This is the lid of a robot arm's base. It carries three idler housings and a collar, and lets three winch drums and their cords through. The datum is its underside, which lies on the drive frame. Angles are from each of three radial lines 120° apart, seen from above.

- **Shell:** recess 72 mm across, rim at 3 mm.
- **Housings:** on each line, standing at 3 mm. Feet 8 mm wide reach down to 0.6 mm, from 23.5 mm, where the corners are rounded to 1.6 mm, to a round end at 32.5 mm. M2 screw from below at 7.2 mm.
- **Drums:** 11.8 mm across, 15.6 mm along the line and 5.2 mm clockwise of it, rising to 3.4 mm. Their bearings, 12 mm across, rise to 0.3 mm.
- **Cords:** 0.6 mm, at 1.3 mm height, from 15.6 to 27.3 mm.
- **Posts:** M3, radius 30.5 mm, 25° clockwise.
- **Frame:** two M2.5 threads and a 2 mm dowel that stands 2 mm proud, radius 31.3 mm, 42° clockwise.
- **Collar:** M2.5 from below, radius 13.6 mm, 48° anticlockwise.
- **Centre:** cable bush for a 9 mm hole.

Each cord pulls its housing inward, and also lifts it, with up to 267 N. 200 a year.

This part is a plate with many openings, so I start from a plain disc, 71.9 mm across and 3 mm thick, which ends flush with the shell's rim. It is mild steel, cut by laser with stock on the edge and then milled.

The thickness also hides the cords. Each runs within the plate in a slot 2.6 mm wide, which joins the drum's hole to the housing's window. The drum holes are 12.4 mm, leaving 0.3 mm round the flanges and 0.2 mm round the bearings.

The windows are 8.1 mm wide and follow the housings' feet with 0.05 mm a side. Their inner ends take the inward 267 N directly, so the M2 screws only have to resist the lift.

Screws into the posts and frame are sunk from above. Those for housings and collar are sunk from below, so the plate still lies flat on the frame. The dowel's hole is blind, 2.2 mm deep, and doesn't show from above.

The part in CadQuery (millimetres):

```python
"""Deck. Heights are from the floor under the base, so the underside is at z = 28. A deck rib is an idler housing."""

import math
import cadquery as cq

BASE_H = 31
SLIP = 0.1  # play on the diameter of a pilot
TENDON_ANGLES = (-90, 30, 150)  # front, right and left; each has a winch, a deck rib and two idlers
SERVO_SKEW = 25  # the three servos stand as a pinwheel
DRUM_R = 5.2  # to the middle of the tendon: 267 N at stall
DRUM_AT = (15.6, -DRUM_R)  # along and beside its deck rib
DECK_Z = 28
DECK_D = 71.9
LEAD_HOLE_D = 9
DRUM_HOLE_D, CHANNEL_W = 12.4, 2.6
POST_R = 30.5
DOWEL_AT = (30, -9)  # a dowel and two screws make one unit of deck and frame
RIB_W = 8
RIB_OUT = 32.5
RIB_FOOT_IN = 23.5
RIB_FOOT_R = 1.6
RIB_SCREW_AT = 7.2
PIN_D = 2
OUTER_IDLER = (27.3, 32)
COLLAR_SCREW_R, COLLAR_SCREW_ANGLE = 13.6, 48
CLEARANCE = {1.6: 1.8, 2: 2.2, 2.5: 2.7, 3: 3.2}
SINK_D = {d: round(2.24 * d, 2) for d in (1.6, 2, 2.5, 3)}  # ISO 10642


def turned(angle, x, y=0.0):
    c, s = math.cos(math.radians(angle)), math.sin(math.radians(angle))
    return (x * c - y * s, x * s + y * c)


DRUM_XY = [turned(a, *DRUM_AT) for a in TENDON_ANGLES]
POST_XY = [turned(a - SERVO_SKEW, POST_R) for a in TENDON_ANGLES]
*FRAME_SCREW_XY, DOWEL_XY = [turned(a - SERVO_SKEW, *DOWEL_AT) for a in TENDON_ANGLES]
RIB_SCREW_XY = [turned(a, RIB_SCREW_AT) for a in TENDON_ANGLES]
COLLAR_SCREW_XY = [turned(a + COLLAR_SCREW_ANGLE, COLLAR_SCREW_R) for a in TENDON_ANGLES]


def rib_plan(start, play=0.0, inner_r=RIB_FOOT_R):
    """A deck rib from above, from radius start to its round end."""
    x0, x1, y = start - play, RIB_OUT - RIB_W / 2, RIB_W / 2 + play
    return (
        cq.Sketch()
        .segment((x0, -y), (x1, -y))
        .arc((x1, -y), (x1 + y, 0), (x1, y))
        .segment((x1, y), (x0, y))
        .close()
        .assemble()
        .vertices("<X")
        .fillet(inner_r + play)
        .reset()
    )


def channel_plan():
    return (
        cq.Workplane("XY")
        .center((DRUM_AT[0] + OUTER_IDLER[0]) / 2, 0)
        .slot2D(OUTER_IDLER[0] - DRUM_AT[0] + CHANNEL_W, CHANNEL_W)
    )


DECK_DOWEL_DEPTH = 2.2

deck = cq.Workplane("XY", origin=(0, 0, DECK_Z)).circle(DECK_D / 2).extrude(BASE_H - DECK_Z)

rib = cq.Workplane("XY").placeSketch(rib_plan(RIB_FOOT_IN, SLIP / 2)).extrude(BASE_H)
channel = channel_plan().extrude(BASE_H)
for a in TENDON_ANGLES:
    deck = deck.cut(rib.rotate((0, 0, 0), (0, 0, 1), a))
    deck = deck.cut(channel.rotate((0, 0, 0), (0, 0, 1), a))

top = cq.Workplane("XY", origin=(0, 0, BASE_H))
deck = deck.copyWorkplane(top).pushPoints([(0, 0)]).hole(LEAD_HOLE_D)
deck = deck.copyWorkplane(top).pushPoints(DRUM_XY).hole(DRUM_HOLE_D)
for size, places in ((3, POST_XY), (2.5, FRAME_SCREW_XY)):
    deck = deck.copyWorkplane(top).pushPoints(places).cskHole(CLEARANCE[size], SINK_D[size], 90)

# seen from below, y is reversed
underside = cq.Workplane(cq.Plane(origin=(0, 0, DECK_Z), xDir=(1, 0, 0), normal=(0, 0, -1)))
for size, places in ((2, RIB_SCREW_XY), (2.5, COLLAR_SCREW_XY)):
    deck = (
        deck.copyWorkplane(underside)
        .pushPoints([(x, -y) for x, y in places])
        .cskHole(CLEARANCE[size], SINK_D[size], 90)
    )

dowel_hole = (
    cq.Workplane("XY", origin=(*DOWEL_XY, DECK_Z))
    .circle((PIN_D + SLIP) / 2)
    .extrude(DECK_DOWEL_DEPTH)
)
deck = deck.cut(dowel_hole)

result = deck
```
